Two bearings in an aluminium housing have to be held in by their outer rings, 13 mm outside and 8.1 mm inside, which stand 0.1 mm proud of the housing's face. The inner rings, 7.6 mm across, turn with an 8 mm screw that passes through. From the screw's axis the housing's face is 24 mm wide and reaches 7.5 mm up and 9 mm down, with corners cut 3 mm above and 5.5 mm below, and M2 threads 9 mm to each side. The same part is an end stop: a flat steel block with a 13.2 mm bore, on the same axis, runs against its outer side. Thrust on the bearings reaches 270 N in use, and 850 N when the stage is forced against this stop by hand. There is one in each of 1,000 stages a year, greased and indoors.

The plate is struck on one side and clamps bearings on the other, so it should be hard and flat. I laser it from 420 stainless sheet, harden it to 45 HRC and grind the bearing side.

It follows the housing's outline and is 1.8 mm thick. The 10.4 mm hole covers the outer ring from 10.4 to 13 mm and stays 1.4 mm clear of the turning inner ring all round.

The block lands just outside the ring, so a hard stop loads the plate almost purely in shear: 850/(π × 13.1 × 1.8) = 11 MPa. The two M2 screws carry none of it. In use they share 270 N of thrust, 135 N each.

Their countersinks are 4 mm across for a 3.6 mm head, which puts the heads 0.2 mm below the surface. The block therefore meets the plate and not the screws.

The model, in FreeCAD:

```python
"""Bearing retainer, lying flat: the screw's axis is z, up is +y, and the bearing side is z = 0."""

import FreeCAD as App
import Part
from FreeCAD import Vector

CLEARANCE = {2: 2.2, 2.5: 2.8, 3: 3.4, 4: 4.5}
SUNK = 0.2                  # a countersunk head lies so far under a face that bears
LID_HEAD = 3.6
BRACKET_TOP = 7.5
NOSE_W = 24
NOSE_BOTTOM = -9
NOSE_CHAMFERS = (3, 5.5)    # above, below
SHOULDER_D = 10.4
RETAINER_T = 1.8
RETAINER_SCREWS = 18
BOTH = (-1, 1)


def countersunk(size, head, depth):
    """The room of a countersunk clearance hole below z = 0."""
    hole = CLEARANCE[size]
    sink = (head - hole) / 2
    cone = Part.makeCone(hole / 2, head / 2, sink, Vector(0, 0, -sink))
    shank = Part.makeCylinder(hole / 2, depth - sink, Vector(0, 0, -depth))
    return cone.fuse(shank)


def outline(width, top, bottom, upper, lower):
    """Corners of a rectangle with chamfers above and below, anticlockwise."""
    right = [(width / 2 - lower, bottom), (width / 2, bottom + lower), (width / 2, top - upper), (width / 2 - upper, top)]
    right = list(dict.fromkeys(right))
    return right + [(-y, z) for y, z in reversed(right)]


NOSE_OUTLINE = outline(NOSE_W, BRACKET_TOP, NOSE_BOTTOM, *NOSE_CHAMFERS)

corners = [Vector(x, y, 0) for x, y in NOSE_OUTLINE]
retainer = Part.Face(Part.makePolygon(corners + corners[:1])).extrude(Vector(0, 0, RETAINER_T))
retainer = retainer.cut(Part.makeCylinder(SHOULDER_D / 2, RETAINER_T))
for i in BOTH:
    screw = countersunk(2, LID_HEAD + 2 * SUNK, RETAINER_T)
    retainer = retainer.cut(screw.translated(Vector(i * RETAINER_SCREWS / 2, 0, RETAINER_T)))

result = retainer
Part.show(result)
```
